Eight a year, please: the cross-plate that closes a robot knee at top and bottom and holds its two side walls apart.

From the knee's middle, the walls' inner faces stand at x = ±40.24 and the walls end at z = ±47.5. Each wall carries two servos, 40 mm thick, back to back with those of the other wall; their backs must not touch. The servo cases reach z = ±41.0. Sheet covers close the knee in front at y = -44 and behind at y = 44 and need something to be fixed to, as does a guard at the rear.

A kick loads the walls' pivots with 1.1 kN each, not equally on both sides, so the walls must stay parallel and square. The knee is opened for repair.

The length across sets the servos' clearance: 80.48 mm between the walls, less two servos of 40 mm, leaves 0.48 mm. I mill the plate from 6061 so that both end faces are cut square and to size.

All fixings go into its edges, so thickness matters more than area. A 4.76 mm plate takes M2.5 threads 6 mm deep and still fits the height: it sits from z = 41.3 to 46.1, over the servos and under the walls' ends. A thinner sheet would need bent flanges, which hold the width less closely.

One 2 mm dowel in each end face places the walls; the screws only clamp. Screws in the front and rear edges hold the covers and the guard.

The middle does no work, so a 61 x 69 mm window takes it out. The frame left is 9.5 mm wide or more, enough for the threads' drilled depth of 7.4 mm.

The model, in build123d:

```python
"""Knee lid. The origin is in the middle of its underside, which stands at z = 41.32 from the knee's middle for the upper lid
and at z = -46.08 for the lower one. Both lie the same way up, with +y to the rear."""

import math
from dataclasses import dataclass
from build123d import *

PLATE_5 = 4.76
CORNER = 3.5  # inside radius of milled windows for which no other is given
LEAD_IN, REAMER_STOCK, DRILL_POINT = 0.4, 0.2, 0.3  # the point's length is in diameters
DOWEL_FIT = 0.02
PITCH = {2: 0.4, 2.5: 0.45, 3: 0.5, 4: 0.7, 5: 0.8}
DOWEL_D = 3
KNEE_DOWEL_D = 2
DOWEL_L = 8
DOWEL_PROUD = 3


@dataclass(frozen=True)
class Servo:
    """Origin on the output axis in the case's front face; the horn stands on +z and the case hangs toward -y."""
    width: float
    top: float
    bottom: float
    thick: float
    horn_h: float
    horn_d: float
    circle: float  # the horn's eight tapped holes
    pilot: float
    screw: float
    column: float  # the case's tapped holes
    rows: tuple
    idler: bool

    def horn_holes(self, count):
        return ring(self.circle, count, 45)

    def case_holes(self, *rows):
        return [(x, y) for y in rows or self.rows[-2:] for x in (-self.column, self.column)]


LARGE = Servo(40, 13, 52, 40, 6, 28, 22, 12, 2.5, 17, (4, -18, -40), False)
LADDER_W = 101.6
RAIL_T = PLATE_5
RAIL_IN = LADDER_W / 2 - RAIL_T
HORN_SEAT = 0.2
HORN_FACE = RAIL_IN + HORN_SEAT
KNEE_IN = HORN_FACE - LARGE.horn_h
KNEE_DEPTH = 88
LID_SCREW_X = 25
GUARD_SCREW_X = 10
SIDES = {-1: "right", 1: "left"}
X, Y, Z = Vector(1, 0, 0), Vector(0, 1, 0), Vector(0, 0, 1)
BELOW = (Align.CENTER, Align.CENTER, Align.MAX)


def ring(d, count, start=0):
    return [(d / 2 * math.cos(a), d / 2 * math.sin(a)) for a in (math.radians(start + 360 * k / count) for k in range(count))]


def both_sides(xs, y):
    return [(x, y) for x in sorted({side * x for x in xs for side in SIDES})]


def on(z, points):
    return [(x, y, z) for x, y in points]


@dataclass(frozen=True)
class Holes:
    """Like holes: their mouths, the way they go in and their finished size. Threads are plain, at the major diameter."""
    what: str
    points: list
    way: Vector
    d: float
    depth: float
    kind: str = "drilled"  # or "reamed", "tapped", "slotted"; or with a flat floor "bored", "counterbored"
    sink: float = 0  # diameter of the countersink or lead-in
    blind: bool = False

    @property
    def core(self):
        return self.d - PITCH[self.d]

    @property
    def core_depth(self):
        return self.depth + 3 * PITCH[self.d]


def tapped(what, size, points, depth, way=-Z, blind=False):
    return Holes(what, points, way, size, depth, "tapped", blind=blind)


def dowel_seats(points, way, d=DOWEL_D):
    return Holes("dowels", points, way, d - DOWEL_FIT, DOWEL_L - DOWEL_PROUD + 1, "reamed", d + LEAD_IN, blind=True)


def drill(*sets):
    """Cuts holes into the piece that is being built."""
    for holes in sets:
        with Locations(*[Plane(point, z_dir=-holes.way) for point in holes.points]):
            Cylinder(holes.d / 2, holes.depth, align=BELOW, mode=Mode.SUBTRACT)
            if holes.blind and holes.kind == "tapped":
                Cylinder(holes.core / 2, holes.core_depth, align=BELOW, mode=Mode.SUBTRACT)
            if holes.blind and holes.kind == "reamed":
                with Locations((0, 0, -holes.depth)):
                    Cone(0, (holes.d - REAMER_STOCK) / 2, DRILL_POINT * (holes.d - REAMER_STOCK), align=BELOW, mode=Mode.SUBTRACT)
            if holes.sink:
                Cone(holes.d / 2, holes.sink / 2, (holes.sink - holes.d) / 2, align=BELOW, mode=Mode.SUBTRACT)


def windows(*cutouts, radius=CORNER):
    """Cuts rounded windows, each a centre and a size, into the sketch that is being drawn."""
    for centre, size in cutouts:
        with Locations(centre):
            RectangleRounded(*size, radius, mode=Mode.SUBTRACT)


LID_TAPS = [*[tapped("cheek screws", 2.5, [(side * KNEE_IN, y, PLATE_5 / 2) for y in (-LID_SCREW_X, LID_SCREW_X)], 6, -side * X, blind=True) for side in SIDES],
            *[tapped("face screws", 2.5, [(x, end * KNEE_DEPTH / 2, PLATE_5 / 2) for x in (-LID_SCREW_X, LID_SCREW_X)], 6, -end * Y, blind=True) for end in SIDES],
            tapped("cover screws", 2.5, on(PLATE_5 / 2, both_sides([GUARD_SCREW_X], KNEE_DEPTH / 2)), 6, -Y, blind=True)]
LID_DOWELS = [dowel_seats([(side * KNEE_IN, 0, PLATE_5 / 2)], -side * X, KNEE_DOWEL_D) for side in SIDES]

with BuildPart() as part:
    with BuildSketch():
        Rectangle(2 * KNEE_IN, KNEE_DEPTH)
        windows(((0, 0), (61, 69)), radius=6)
    extrude(amount=PLATE_5)
    drill(*LID_TAPS, *LID_DOWELS)

result = part.part
```
